- A carrier for twelve 15 ml tubes, loaded by hand and emptied by a robot gripper from above.
- Tubes: 17 mm in diameter, 109 mm long. Caps are 23 mm wide and end 3 mm above the tube.
- Places: 3 × 4, at 27 × 30 mm pitch, centred.
- Seat: a pocket 85.98 × 128.26 mm, 3 mm deep, 3.2 mm corner radii, for the ANSI/SLAS footprint of 85.48 × 127.76 mm.
- The open fingers clear a cap by 1 mm on each side, so caps may stand no further than that from their places.
- The gripper lifts a tube's foot at most 136 mm above the pocket's floor, and must carry it over the other tubes.
- Reagent drips, frequent wiping.
- Needed: 25 a year.

Long tubes lean, so the holes are deep: 64 mm of a 109 mm tube stands in the block. With 17.5 mm bores a tube shifts by 0.25 mm and leans by 0.5 × 48/64 = 0.38 mm at the cap's top. The pocket adds 0.25 mm each way. Diagonally the sum is 0.98 mm, which uses up the 1 mm allowed, so picking needs a trial.

The block is 83 mm high, so the floor under the tubes is 19 mm. Caps end 131 mm above the pocket's floor, and a lifted tube passes over them with 5 mm to spare.

Solid acetal weighs about 1.0 kg at this size, and aluminium nearly twice that, which matters for something carried full. Acetal also shrugs off most reagents without a coating, but strong acids and bleach attack it, so neither may be used on this rack. It is milled in two set-ups, with 3.2 mm upright corners to suit the pocket and the top edge rounded to 2 mm for the hand.

CAD program (FreeCAD, mm):

```python
"""Rack 12."""

import math
import FreeCAD as App
import Part
from FreeCAD import Vector

RACK_W = 85.48
RACK_L = 127.76
RACK_EDGE_R = 2
RACK12 = ((3, 4, 27, 30), 83, 64, (17, 109))


def grid(x, y, columns, rows, dx, dy):
    return [(x + (i - (columns - 1) / 2) * dx, y + (j - (rows - 1) / 2) * dy) for i in range(columns) for j in range(rows)]


def rod(d, z0, z1, points):
    return [Part.makeCylinder(d / 2, z1 - z0, Vector(x, y, z0)) for x, y in points]


def slab(w, l, z0, z1, r):
    """A block about the piece's axis, with upright corners of radius r."""
    block = Part.makeBox(w, l, z1 - z0, Vector(-w / 2, -l / 2, z0))
    upright = [e for e in block.Edges if abs(e.CenterOfMass.z - (z0 + z1) / 2) < 0.01]
    return block.makeFillet(r, upright)


def block_rack(holes, high, deep, tube):
    part = slab(RACK_W, RACK_L, 0, high, 3.2)
    top = [e for e in part.Edges if e.CenterOfMass.z > high - 0.01]
    part = part.makeFillet(RACK_EDGE_R, top)
    return part.cut(rod(math.ceil(2 * tube[0] + 0.5) / 2, high - deep, high, grid(0, 0, *holes)))


result = block_rack(*RACK12)
Part.show(result)
```
